In the load terminals of a 16 A breaker, the wire is squeezed against a fixed conductor, which passes the current to an internal lead. Two per breaker make 1,000,000 a year.

- Datum: the terminal screw's axis and the plane against which the wire is clamped.
- The screw bears on the front with about 1.5 kN. A moving steel clamp, 5 mm wide inside, surrounds the conductor up to 4.5 mm either way from the axis. Its floor presses the wire from 1 mm on the mouth side to 4.5 mm on the inner side.
- Wires of 1 to 10 mm2 lie behind it and must not pull out.
- The case gives room from 5.8 mm on the mouth side of the axis to 13.6 mm on the inner side. Its slot, 1.4 mm thick, ends 7.5 mm on the inner side; beyond that both faces are open.
- A rib closes the wire pocket from 6.5 to 7.5 mm on the inner side. Beyond it, a 2 mm2 lead joins the rear face at 9.8 mm and a fine wire at 12.5 mm.
- One lead is welded inside the open case, with tongs.

A straight bar does the whole job, so I blank it from 1.2 mm copper strip in a progressive die. Copper carries the current with little heat, and a thin silver plate keeps the clamped face from oxidising.

It is 4.6 mm wide, which leaves 0.2 mm a side in the moving clamp, and 1.2 mm thick in the 1.4 mm slot. Three grooves lie across the rear face under the clamp, at the screw axis and 2.5 mm to each side. They are 2.4 mm long and 0.15 mm deep. The middle and the inner one bite into the wire against pull; the one toward the mouth lies beyond the clamp's floor and adds little. At a groove the section is 4.6 x 1.2 - 2.4 x 0.15 = 5.2 mm2, so 16 A makes 3.1 A/mm2.

The bar is 19 mm long. About 6 mm of that stands beyond the pocket's rib as a free tail. Both leads join there, away from the wire and the moving clamp, and welding tongs can grip it after the bar is in the case.

The model, in CadQuery:

```python
"""Lower plate.

Drawn in the case's frame: x runs to the front, y inward from the mouth.
The screw's axis lies at y = 7, z = 0; the wire is clamped against the plane x = 33.
"""

import cadquery as cq

SCREW_Y = 7
SERRATION = (0.15, 0.6, 2.4)
SERRATIONS = (-2.5, 0, 2.5)
BAR_T = 1.2
BAR_W = 4.6
PLATE_X = 33.6
LOWER_PLATE = [(PLATE_X, 1.5), (PLATE_X, 20.5)]


def serrations(places):
    depth, width, length = SERRATION
    return (
        cq.Workplane("XY")
        .pushPoints([(0, y) for y in places])
        .box(2 * depth, width, length)
    )


start, end = LOWER_PLATE

result = (
    cq.Workplane("XY", origin=(*start, 0))
    .box(BAR_T, end[1] - start[1], BAR_W, centered=(True, False, True))
    .cut(serrations(SERRATIONS).translate((PLATE_X - BAR_T / 2, SCREW_Y, 0)))
)
```
